- Gripper-side body of a hand-locked robot tool changer. Depths run from the coupling face, bearings from the connector.
- Robot boss: 54 mm h6, needs 3.7 mm depth; shoulder 68.4 mm at the face, narrowing at 45° to 1.6 mm depth.
- Three steel pins, 70 mm circle, from 0°: flange 13 x 1.9 mm, top 0.1 mm deep, the one at 0° with a flat 5.5 mm from the pin's axis, towards the disc's middle; spigot 7.99 h6 x 5 mm; M4 x 12 cap screw from behind, 5 kN. Each passes 950 N of shear.
- Eight air spigots, 34 mm circle, ±30, 70, 110, 150°: seal in 10 mm bores, 4 to 7 mm deep; valve stops 10.3 mm deep. Each feeds a G1/8 fitting.
- Rear: adapter plate, reaching past the rim under the fittings; eight M5, 50 mm circle, from 0°, alternate ones also taking M4 from the front; 20 mm register; 4 mm dowel at 42 mm, 180°.
- Connector: 43.5 mm off axis; M3 16 mm apart, 11.35 deep; 3 mm dowels 20 mm apart, 5.35 deep.
- 16 mm central hose.
- 1,500 yearly.

The connector's dowel holes reach 11.5 mm aside on a flat 43.5 mm off the axis, so the disc must be 90 mm across. Recess, 8.1 mm sockets and a 4 mm floor make it 15.8 mm thick.

I turn it from 7075-T6, as the pin screws' heads press with 5,000 / 22.6 = 221 MPa, then drill it and index the rim on a mill. Recess, sockets, pin seats and pin bores are finished in one set-up, so they stay true to each other.

The pins' spigots locate in 8 H7 bores. The 14 mm seats only set height, since the recess cuts away most of their inner walls.

A straight 3 mm channel joins each socket to its port, with no plugs. Ports stand behind their sockets, except at 110°, where one would break into the pin bore at 120°; it moves to 103°. A cone on each socket floor is the valve stop. Alternate M5 threads have 7.6 mm counterbores for M4 heads. Anodising is masked at the fits.

The part in build123d (millimetres):

```python
"""Disc. Its rear face is z = 0 and its coupling face z = 15.8; the connector flat faces +y."""

import math
from build123d import *

DISC_D = 90
DISC_T = 15.8
EDGE = 0.3  # broken edges and lead-ins
STEP_MOUTH_D = 68.4  # outer step of the recess, with a 45 degree wall
STEP_DEPTH = 1.6
RECESS_D = 54  # inner step, H7: it centres the robot half's h6 boss within 0.025 either way
RECESS_DEPTH = 3.7
RECESS_R = 0.4
BORE_D = 18
REGISTER_D = 20  # H7, centres a gripper
REGISTER_DEPTH = 4
DOWEL_D = 4  # H8, for an ISO 2338 pin that clocks a gripper
DOWEL_DEPTH = 5
DOWEL_AT = 42  # opposite the flat
STEP_Z = DISC_T - STEP_DEPTH
FLOOR_Z = DISC_T - RECESS_DEPTH
M5 = 5
MOUNT_CIRCLE = 50
MOUNT_COUNT = 8
MOUNT_BORE_D = 7.6
MOUNT_BORE_DEPTH = 4.6  # under the recess floor
HALF_WAYS = ((30, 30), (70, 70), (110, 103), (150, 150))  # the third port stands aside for a locking pin
AIR_WAYS = [(-socket, -port) for socket, port in reversed(HALF_WAYS)] + list(HALF_WAYS)
SOCKET_CIRCLE = 34
SOCKET_D = 10  # H8, the robot half's spigot seals in it
SOCKET_DEPTH = 8.1
LIFTER_D, LIFTER_TIP_D = 4, 1
CHANNEL_D = 3
PORT_D = 9.728
PORT_CORE_D = 8.8
PORT_Z = 7.2
PORT_DEPTH = 10
PORT_CORE_DEPTH = 11.5
PORT_MOUTH_D = 10
SPOT_FACE_D = 13.8  # seats a DIN 7603 ring 10 x 13.5; over the plate, a fitting has room to turn if it is 14 across corners at most
SPOT_FACE_AT = 44.3
LIFTER_H = (LIFTER_D - LIFTER_TIP_D) / 2
FLAT_AT = 43.5
M3 = 3
M3_CORE = 2.5
PLUG_SCREW_SPAN, PLUG_SCREW_DEPTH, PLUG_SCREW_Z = 16, 8, DISC_T - 11.35
PLUG_DOWEL_D = 3  # H7, for ISO 2338 pins
PLUG_DOWEL_SPAN, PLUG_DOWEL_DEPTH, PLUG_DOWEL_Z = 20, 7.5, DISC_T - 5.35
TAP_RUN_OUT = 1.5
REAM_RUN_OUT = 0.5
REAM_STOCK = 0.1  # on the diameter
DRILL_POINT = 140
PIN_CIRCLE = 70
PIN_COUNT = 3
SPIGOT_BORE_D = 8
SPIGOT_L = 5
SPIGOT_MOUTH_D = 9.2  # clears the radius under the flange
SPIGOT_BORE_DEPTH = SPIGOT_L + 0.5
SEAT_D, SEAT_DEPTH, SEAT_EDGE = 14, 2, 0.1
PIN_SCREW_HOLE_D = 4.5
PIN_SCREW_BORE_D, PIN_SCREW_BORE_DEPTH = 7.5, 4.4
ON_BASE = (Align.CENTER, Align.CENTER, Align.MIN)


def at_bearing(radius, bearing):
    """x and y of a point at that bearing from the connector flat."""
    return radius * math.sin(math.radians(bearing)), radius * math.cos(math.radians(bearing))


def channel_offset(socket, port):
    """How far a channel lies beside its port's axis, so that it aims at the middle of its socket."""
    return SOCKET_CIRCLE / 2 * math.sin(math.radians(port - socket))


def rim_plane(distance, bearing):
    """A plane square to the radius at that bearing, level with the rear face: its z points outward and its y up."""
    return Plane(origin=(*at_bearing(distance, bearing), 0), x_dir=(*at_bearing(1, bearing - 90), 0), z_dir=(*at_bearing(1, bearing), 0))


def point_length(d):
    """Length of a drill's point."""
    return d / 2 / math.tan(math.radians(DRILL_POINT / 2))


PIN_PLACES = [at_bearing(PIN_CIRCLE / 2, k * 360 / PIN_COUNT) for k in range(PIN_COUNT)]
MOUNT_PLACES = [at_bearing(MOUNT_CIRCLE / 2, k * 360 / MOUNT_COUNT) for k in range(MOUNT_COUNT)]
COUNTERBORE_PLACES = MOUNT_PLACES[0::2]
SOCKET_PLACES = [at_bearing(SOCKET_CIRCLE / 2, socket) for socket, _ in AIR_WAYS]
REAR_FACE = Plane(origin=(0, 0, 0), x_dir=(1, 0, 0), z_dir=(0, 0, -1))


def corners(sketch, *places):
    """The vertices of a sketch at those places."""
    return [sketch.vertices().sort_by_distance((*place, 0))[0] for place in places]


def hole_form(*outline):
    """The room of a stepped hole that goes down from z = 0: (diameter, depth) from its mouth to its axis. It is open above."""
    with BuildPart() as form:
        with BuildSketch(Plane.XZ):
            with BuildLine():
                Polyline((0, DISC_T), (outline[0][0] / 2, DISC_T), *[(d / 2, -depth) for d, depth in outline], close=True)
            make_face()
        revolve(axis=Axis.Z)
    return form.part


def blind_form(d, depth, core, run_out, lead_in=0):
    """A tapped or reamed blind hole over the drilled one."""
    mouth = [(d + 2 * lead_in, 0), (d, lead_in)] if lead_in else [(d, 0)]
    return hole_form(*mouth, (d, depth), (core, depth), (core, depth + run_out), (0, depth + run_out + point_length(core)))


socket = hole_form((SOCKET_D + 2 * EDGE, 0), (SOCKET_D, EDGE), (SOCKET_D, SOCKET_DEPTH), (LIFTER_D, SOCKET_DEPTH),
                   (LIFTER_TIP_D, SOCKET_DEPTH - LIFTER_H), (0, SOCKET_DEPTH - LIFTER_H))
port = hole_form((SPOT_FACE_D, 0), (PORT_MOUTH_D, 0), (PORT_D, (PORT_MOUTH_D - PORT_D) / 2), (PORT_D, PORT_DEPTH),
                 (PORT_CORE_D, PORT_DEPTH), (PORT_CORE_D, PORT_CORE_DEPTH), (0, PORT_CORE_DEPTH))
bored, drilled = SEAT_DEPTH + SPIGOT_BORE_DEPTH, SEAT_DEPTH + SPIGOT_BORE_DEPTH + REAM_RUN_OUT
pin_seat = hole_form((SEAT_D + 2 * SEAT_EDGE, 0), (SEAT_D, SEAT_EDGE), (SEAT_D, SEAT_DEPTH),
                     (SPIGOT_MOUTH_D, SEAT_DEPTH), (SPIGOT_BORE_D, SEAT_DEPTH + (SPIGOT_MOUTH_D - SPIGOT_BORE_D) / 2),
                     (SPIGOT_BORE_D, bored), (SPIGOT_BORE_D - REAM_STOCK, bored), (SPIGOT_BORE_D - REAM_STOCK, drilled), (0, drilled))
dowel_hole = blind_form(DOWEL_D, DOWEL_DEPTH, DOWEL_D - REAM_STOCK, REAM_RUN_OUT, EDGE)
plug_dowel_hole = blind_form(PLUG_DOWEL_D, PLUG_DOWEL_DEPTH, PLUG_DOWEL_D - REAM_STOCK, REAM_RUN_OUT)
plug_thread = blind_form(M3, PLUG_SCREW_DEPTH, M3_CORE, TAP_RUN_OUT, EDGE)
with BuildPart() as disc:
    # Turned body: rim, stepped recess, bore and register
    with BuildSketch(Plane.XZ) as section:
        with BuildLine():
            Polyline((REGISTER_D / 2, 0), (DISC_D / 2, 0), (DISC_D / 2, DISC_T), (STEP_MOUTH_D / 2, DISC_T), (STEP_MOUTH_D / 2 - STEP_DEPTH, STEP_Z),
                     (RECESS_D / 2, STEP_Z), (RECESS_D / 2, FLOOR_Z), (BORE_D / 2, FLOOR_Z), (BORE_D / 2, REGISTER_DEPTH), (REGISTER_D / 2, REGISTER_DEPTH), close=True)
        make_face()
        chamfer(corners(section, (REGISTER_D / 2, 0), (DISC_D / 2, 0), (DISC_D / 2, DISC_T), (RECESS_D / 2, STEP_Z), (BORE_D / 2, FLOOR_Z)), EDGE)
        fillet(corners(section, (RECESS_D / 2, FLOOR_Z), (REGISTER_D / 2, REGISTER_DEPTH)), RECESS_R)
    revolve(axis=Axis.Z)
    # Connector flat with its threads and dowel holes
    with BuildSketch(Plane.YZ):
        with BuildLine():
            Polyline((FLAT_AT - EDGE, 0), (DISC_D, 0), (DISC_D, DISC_T), (FLAT_AT - EDGE, DISC_T), (FLAT_AT, DISC_T - EDGE), (FLAT_AT, EDGE), close=True)
        make_face()
    extrude(amount=DISC_D / 2, both=True, mode=Mode.SUBTRACT)
    with Locations(rim_plane(FLAT_AT, 0)):
        with Locations((-PLUG_SCREW_SPAN / 2, PLUG_SCREW_Z), (PLUG_SCREW_SPAN / 2, PLUG_SCREW_Z)):
            add(plug_thread, mode=Mode.SUBTRACT)
        with Locations((-PLUG_DOWEL_SPAN / 2, PLUG_DOWEL_Z), (PLUG_DOWEL_SPAN / 2, PLUG_DOWEL_Z)):
            add(plug_dowel_hole, mode=Mode.SUBTRACT)
    # Air sockets, ports, and the channels between them
    with Locations(*[(x, y, FLOOR_Z) for x, y in SOCKET_PLACES]):
        add(socket, mode=Mode.SUBTRACT)
    for socket_bearing, port_bearing in AIR_WAYS:
        with Locations(rim_plane(SPOT_FACE_AT, port_bearing)):
            with Locations((0, PORT_Z)):
                add(port, mode=Mode.SUBTRACT)
            with Locations((channel_offset(socket_bearing, port_bearing), PORT_Z)):
                Hole(CHANNEL_D / 2, SPOT_FACE_AT - SOCKET_CIRCLE / 2)
    # Mounting threads and their counterbores
    with Locations(*[REAR_FACE.shift_origin((x, y, 0)) for x, y in MOUNT_PLACES]):
        CounterSinkHole(M5 / 2, M5 / 2 + EDGE, counter_sink_angle=90)
    with Locations(*[(x, y, FLOOR_Z - MOUNT_BORE_DEPTH) for x, y in COUNTERBORE_PLACES]):
        Cylinder(MOUNT_BORE_D / 2, DISC_T, align=ON_BASE, mode=Mode.SUBTRACT)
    # Pin seats from the coupling face, pin screws and dowel from the rear
    with Locations(*[(x, y, DISC_T) for x, y in PIN_PLACES]):
        add(pin_seat, mode=Mode.SUBTRACT)
    with Locations(*[REAR_FACE.shift_origin((x, y, 0)) for x, y in PIN_PLACES]):
        CounterBoreHole(PIN_SCREW_HOLE_D / 2, PIN_SCREW_BORE_D / 2, PIN_SCREW_BORE_DEPTH)
        CounterSinkHole(PIN_SCREW_BORE_D / 2, PIN_SCREW_BORE_D / 2 + EDGE, PIN_SCREW_BORE_DEPTH, counter_sink_angle=90)
    with Locations(REAR_FACE.shift_origin((0, -DOWEL_AT, 0))):
        add(dowel_hole, mode=Mode.SUBTRACT)

result = disc.part
```
